- One of four equal lengths of a magnet rotor for a car motor: 380 N m in all for 30 s, 18,000 rpm.
- Eight poles. Each holds two magnets of 22 x 5.5 mm and two of 10 x 3.5 mm, all 30.8 mm long, glued in.
- Shaft: seat 52.09 mm across, with two keyways 6 mm wide and 2.5 mm deep, opposite each other.
- Stator: bore 152 mm, 48 slots, the same sheet steel. The air gap should be 0.6 to 1.0 mm.
- The four stacks fill 124 mm along the shaft, between flat end plates.
- Torque ripple should be low, with one stack design for all four places.
- Oil near 100 °C at the ends; starts from -40 °C.
- 600,000 stacks a year.

At 18,000 rpm and four pole pairs the field changes at 300 x 4 = 1,200 Hz. I use sheets of 0.2 mm to limit eddy currents, 155 of them for 31 mm. They are stamped from the disc left inside the stator's sheets and interlock in the die. The outside is 150.4 mm, for a gap of 0.8 mm.

**Magnets.** In each pole the large ones form a 90° V that opens outward, with the small ones in a flatter V nearer the rim. Round pocket ends bar the flux from short paths. A 0.6 mm step on the inner wall stops each magnet sliding into those ends.

**Skew.** The poles stand 1.5° off the keys. A stack turned over is then 3° from one that is not, which smooths the torque with a single die.

**Drive.** The bore is 52 mm, 0.09 mm tight. If the keys took everything, each would carry 95 N m/(2 x 25 mm) = 1.9 kN, or about 31 MPa.

The thin bridges outside the magnets reach an estimated 365 MPa at top speed; a spin test must confirm it.

The part in CadQuery (millimetres):

```python
"""Rotor stack."""

import cadquery as cq

PLAY = 0.08
STATOR_BORE_R = 76
CORE_LENGTH = 124
AIR_GAP = 0.8
POLES, STACKS, SKEW = 8, 4, 1.5
STACK_LENGTH = CORE_LENGTH / STACKS
LARGE_MAGNET, LARGE_MAGNET_AT, LARGE_MAGNET_TILT = (5.5, 22), (59.6, 12.8), 45
SMALL_MAGNET, SMALL_MAGNET_AT, SMALL_MAGNET_TILT = (3.5, 10), (69, 7.3), 18
GLUE_LINE = 0.05
MAGNET_STOP = 0.6
ROTOR_SEAT_D = 52
ROTOR_KEY = (6, 2)


def turn(angle):
    return cq.Location((0, 0, 0), (0, 0, 1), angle)


def magnet_places(at, tilt):
    """The two legs of each pole's V; the poles stand off the keys by the skew, so a stack turned over is skewed back."""
    return [turn(SKEW + 360 * pole / POLES) * cq.Location((at[0], side * at[1], 0)) * turn(-side * tilt)
            for pole in range(POLES) for side in (1, -1)]


LARGE_MAGNETS = magnet_places(LARGE_MAGNET_AT, LARGE_MAGNET_TILT)
SMALL_MAGNETS = magnet_places(SMALL_MAGNET_AT, SMALL_MAGNET_TILT)


def make_rotor_stack():
    """The round ends of the pockets bar the flux, and run smoothly out of the walls on which the magnets bear."""
    stack = (
        cq.Workplane("XY")
        .circle(STATOR_BORE_R - AIR_GAP)
        .circle(ROTOR_SEAT_D / 2)
        .extrude(STACK_LENGTH / 2, both=True)
        .polarArray(ROTOR_SEAT_D / 2, 0, 360, 2)
        .rect(2 * ROTOR_KEY[1], ROTOR_KEY[0] - PLAY)
        .extrude(STACK_LENGTH / 2, both=True)
    )
    for places, (thickness, width) in ((LARGE_MAGNETS, LARGE_MAGNET), (SMALL_MAGNETS, SMALL_MAGNET)):
        deep, long = thickness + 2 * GLUE_LINE, width + 2 * GLUE_LINE
        slot_width = deep - MAGNET_STOP
        stack = (
            stack
            .pushPoints(places)
            .rect(deep, long)
            .extrude(STACK_LENGTH / 2, combine="cut", both=True)
            .pushPoints([place * cq.Location((MAGNET_STOP / 2, 0, 0)) for place in places])
            .slot2D(long + slot_width, slot_width, 90)
            .extrude(STACK_LENGTH / 2, combine="cut", both=True)
        )
    return stack


result = make_rotor_stack()
```
